Design the lower front of a robot's ball-shaped head, with the front half of its neck.

Datum: head centre; x across, y up, z forward. The ball's radius is 59.
- Crown: meets it in a plane through the centre that drops 13° toward the front.
- Rear shell: meets it at z = 0; its two screws, 2.2 mm tapping, arrive at (±36, -29), joint at z = 8.
- Side shells: begin at x = ±44.5, with an inner radius of 57, and must be backed by a lip.
- Eye rings: bodies 29.6 across, flanges 39.5, facing 30.5° outward and 7.5° down.
- Infrared window: film 17 × 6.5 × 0.8, facing 38.5° down.
- Circuit board: its front at z = 33, with screws at (±18, -27) and (0, -19).
- Neck: turns in an opening of radius 24.7, down to y = -68.5.
- A hand on the head puts up to 25 N on the upper rim.
- 5,000 a year.

Everything that this shell holds can be reached from the front or from behind, so I mould it in ABS and draw it straight forward. The wall is 2 mm.

The eyes face outward, but their openings must follow the draw. They become upright ovals of about 28 × 31 mm, cut by the crown's seam and hidden under the rings' flanges. The infrared film lies in a recess 1 mm deep, over a 13 × 3.6 mm slot.

Five bosses stand along the draw, with pilot holes 12 mm deep: three for the board and two for the rear shell's screws. Lips reach 3 mm under the side shells. Between the eyes, a lip 25 mm wide and 2 mm high locates the crown.

The half neck has a radius of 23.7 mm and so turns with 1 mm to spare. It is one piece with the face, so no seam crosses the throat.

CAD program (build123d, mm):

```python
"""Face shell, about the head's centre. Here X is across, Z up, and the face looks toward -Y; FRONT turns the brief's x, y, z into these."""

import math
from build123d import *

HEAD_Z, HEAD_R = 386, 59
WALL = 2
DRAFT, BOSS_DRAFT = 1, 0.6
SMALL = dict(clear=2.4, bore=4.8, tube=7.2, boss=4.4, pilot=1.7)  # M2 and 2.2 tapping screws
LAP, LAP_HIGH, LAP_PLAY = (0.95, 1.85), 2, 0.05  # from the outer skin to the lip's outer face; the second value is not used here, as the lip's inner face lies 0.1 inside the wall
NECK_R = 23.7
NECK_FOOT = 317.5
BAND, LIP, LIP_R = 44.5, 47.5, (55.2, 56.9)  # half width of the middle band; its lip under the sides
BROW = 13  # degrees by which the crown dips in front
EYE_OUT = 30.5
EYE_DOWN = 7.5
EYE_HOLE = 30
MOUTH_DOWN, MOUTH = 38.5, (17, 6.5)
FACE_TIES, TIE_JOINT = [(36, -29), (-36, -29)], 8  # screws from the nape into the face shell
BROW_LAP, NAPE_LAP = 12.5, 37  # half widths of the lips under the crown
FACE_FRONT, FACE_HOLES = 33, [(-18, -27), (18, -27), (0, -19)]  # the face board


def rounded(corners):
    """The circles (x, y, r) that round the corners (x, y, r) of an anticlockwise polygon; r is negative in a hollow corner."""
    circles = []
    for a, b, c in zip(corners[-1:] + corners[:-1], corners, corners[1:] + corners[:1]):
        u, v = ((Vector(q[:2]) - Vector(p[:2])).normalized() for p, q in ((a, b), (b, c)))
        r = math.copysign(b[2], u.cross(v).Z)
        centre = Vector(b[:2]) + Vector(-u.Y - v.Y, u.X + v.X) * (r / (1 + u.dot(v)))
        if all(math.dist(k[:2], (centre.X, centre.Y)) > 1e-6 for k in circles):
            circles.append((centre.X, centre.Y, r))
    return circles


def oblong(wide, high, r, x=0, y=0):
    return rounded([(x + i * wide / 2, y + j * high / 2, r) for i, j in ((-1, -1), (1, -1), (1, 1), (-1, 1))])


def outline(circles, inset=0):
    """The face inside a band that runs anticlockwise round the circles."""
    pairs = list(zip(circles, circles[1:] + circles[:1]))
    ways = [math.atan2(b[1] - a[1], b[0] - a[0]) - math.asin((b[2] - a[2]) / math.dist(a[:2], b[:2])) for a, b in pairs]
    on = lambda c, t: Vector(c[0] + (c[2] - inset) * math.sin(t), c[1] - (c[2] - inset) * math.cos(t))
    edges = []
    for (a, b), before, way in zip(pairs, ways[-1:] + ways[:-1], ways):
        turn = (way - before) % math.tau - math.tau * (a[2] < 0)
        edges += [Edge.make_three_point_arc(on(a, before), on(a, before + turn / 2), on(a, way)), Edge.make_line(on(a, way), on(b, way))]
    return Face(Wire(edges))


def prism(circles, z0, z1, inset=0, edge=0, draft=DRAFT):
    """The outline, true at z0, drawn in by the draft toward z1, where its edge is rounded."""
    face = outline(circles, inset).moved(Pos(0, 0, z0))
    if draft < 0:
        return Solid.make_loft([face.outer_wire(), outline(circles, inset + (z1 - z0) * math.tan(math.radians(draft))).moved(Pos(0, 0, z1)).outer_wire()], ruled=True)
    solid = Solid.extrude_taper(face, (0, 0, z1 - z0), draft) if draft else Solid.extrude(face, (0, 0, z1 - z0))
    return solid.fillet(edge, solid.faces().sort_by(Axis.Z)[-1].edges()) if edge > 0 else solid


def block(x0, x1, y0, y1, z0, z1):
    return Solid.make_box(abs(x1 - x0), abs(y1 - y0), abs(z1 - z0), Plane((min(x0, x1), min(y0, y1), min(z0, z1))))


def pin(x, y, z0, z1, d, draft=0):
    """A round along Z, of diameter d at z0, that grows by the draft toward z1."""
    plane, grow = Plane((x, y, z0), x_dir=(1, 0, 0), z_dir=(0, 0, z1 - z0)), abs(z1 - z0) * math.tan(math.radians(draft))
    return Solid.make_cone(d / 2, d / 2 + grow, abs(z1 - z0), plane) if draft else Solid.make_cylinder(d / 2, abs(z1 - z0), plane)


def turned(points):
    """A solid of revolution about Z through points (r, z); a point (r, z, "arc") lies on an arc between its neighbours."""
    at, edges = lambda p: Vector(p[0], 0, p[1]), []
    for a, b, c in zip(points, points[1:] + points[:1], points[2:] + points[:2]):
        if len(a) == 2:
            edges.append(Edge.make_three_point_arc(at(a), at(b), at(c)) if len(b) == 3 else Edge.make_line(at(a), at(b)))
    return Solid.revolve(Face(Wire(edges)), 360, Axis.Z)


def ball_arc(radius, r0=None, r1=None, z0=None, z1=None):
    """Points for turned(): an arc of a ball about the origin, between two radii or heights."""
    a, b = (math.asin(r / radius) if z is None else math.acos(z / radius) for r, z in ((r0, z0), (r1, z1)))
    return [(radius * math.sin(t), radius * math.cos(t), *mark) for t, mark in ((a, ()), ((a + b) / 2, ("arc",)), (b, ()))]


def pilot(x, y, mouth, depth, size=SMALL):
    """A cored pilot hole for a tapping screw, with its lead-in; depth is signed along Z."""
    way = math.copysign(1, depth)
    return [pin(x, y, mouth + depth, mouth - way, size["pilot"] - 0.12, BOSS_DRAFT), pin(x, y, mouth + way * 0.6, mouth - way * 0.1, size["pilot"] - 0.2, 35)]


def facing(out, up):
    """A frame at the head's centre whose Z looks ahead, turned out and raised by these angles."""
    return Rot(0, 0, out) * Rot(90 - up, 0, 0)


EYES = [facing(s * EYE_OUT, -EYE_DOWN) for s in (1, -1)]
MOUTH_AT = facing(0, -MOUTH_DOWN)
CROWN_AT = Rot(BROW, 0, 0)
WINDOW_SEAT = HEAD_R - 1


def band(inset=0, solid=False):
    """The middle of the ball, with a lip on each side; its axis is X."""
    outer = [*ball_arc(LIP_R[1] - inset, z0=LIP - inset, z1=BAND + 0.15 - inset), ball_arc(HEAD_R - inset, z0=BAND - inset, z1=0)[0]]
    inner = [(0, LIP - inset)] if solid else [ball_arc(HEAD_R - WALL, z0=BAND - 5, z1=0)[0], *ball_arc(LIP_R[0], z0=BAND - 3, z1=LIP * LIP_R[0] / LIP_R[1])]
    half = inner + outer
    points = [*half, (HEAD_R - inset, 0, "arc"), *((p[0], -p[1], *p[2:]) for p in half[::-1])] + [(HEAD_R - WALL, 0, "arc")] * (not solid)
    return turned(points).moved(Rot(0, 90, 0) * Rot(0, 0, 60))


def head_lap(side, low, high, rebate=False):
    """Along the crown's rim, in its frame: the lip or its rebate, at the brow (-1) or at the nape (1)."""
    half = (NAPE_LAP if side > 0 else BROW_LAP) + 0.3 * rebate
    ring = pin(0, 0, low, high, 2 * (HEAD_R - LAP[0] + LAP_PLAY * rebate)) - pin(0, 0, -9, 9, 2 * (HEAD_R - WALL - 0.1 - 3 * rebate))
    return ring & block(-half, half, 0, side * 70, -9, 9)


def neck_skirt(inset=0):
    low, r = NECK_FOOT - HEAD_Z, NECK_R - inset
    return turned([(0, low + inset * (1 if inset < 1 else -1)), (r, low + inset * (1 if inset < 1 else -1)), (r, -56.2 + inset / 2), (r + 0.8, -53.9 + inset / 2, "arc"), (r + 2.6, -52.2 + inset / 2), (0, -45)])


def lower_head(front):
    """The white band under the crown, with the neck's skirt: its front or its rear half."""
    shell = band().fuse(neck_skirt() - Solid.make_sphere(HEAD_R - 1)) - neck_skirt(WALL)
    half = block(-70, 70, 0, -70 if front else 70, -80, 70) & block(-70, 70, -90, 90, 0, 140).moved(Pos(0, 0, NECK_FOOT - HEAD_Z + 0.05) * Rot(-DRAFT if front else DRAFT, 0, 0))
    return shell & half & block(-70, 70, -90, 90, -90, 0).moved(CROWN_AT)


FRONT = Plane.XZ.location


def face_recesses():
    oval = lambda at, z, more: Wire.make_ellipse(EYE_HOLE * 0.46 + more, EYE_HOLE * 0.513 + more, Plane((at.X, at.Z, z)))
    eyes = [Solid.make_loft([oval(at, 20, 0.55), oval(at, 65, -0.15)], ruled=True).moved(FRONT) for at in ((eye * Pos(0, 0, HEAD_R - 3.6)).position for eye in EYES)]
    return [*eyes, prism([(s * (MOUTH[0] - MOUTH[1]) / 2, 0, MOUTH[1] / 2) for s in (-1, 1)], WINDOW_SEAT, HEAD_R + 1, -0.22, draft=-42).moved(MOUTH_AT)]


mouth = (MOUTH_AT * Pos(0, 0, HEAD_R - 1.5)).position
with BuildPart() as face:
    add(lower_head(True))
    add(head_lap(-1, -0.3, LAP_HIGH).moved(CROWN_AT))
    for spots, z, d in ((FACE_HOLES, FACE_FRONT, SMALL["boss"] - 0.2), (FACE_TIES, TIE_JOINT, SMALL["boss"])):
        for x, y in spots:
            add(pin(x, y, z, 62, d, BOSS_DRAFT).moved(FRONT) & Solid.make_sphere(HEAD_R - 1))
            add([h.moved(FRONT) for h in pilot(x, y, z, 12)], mode=Mode.SUBTRACT)
    add([*face_recesses(), prism(oblong(13, 3.6, 1.7, 0, mouth.Z), 38, 60, draft=0).moved(FRONT)], mode=Mode.SUBTRACT)

result = face.part
```
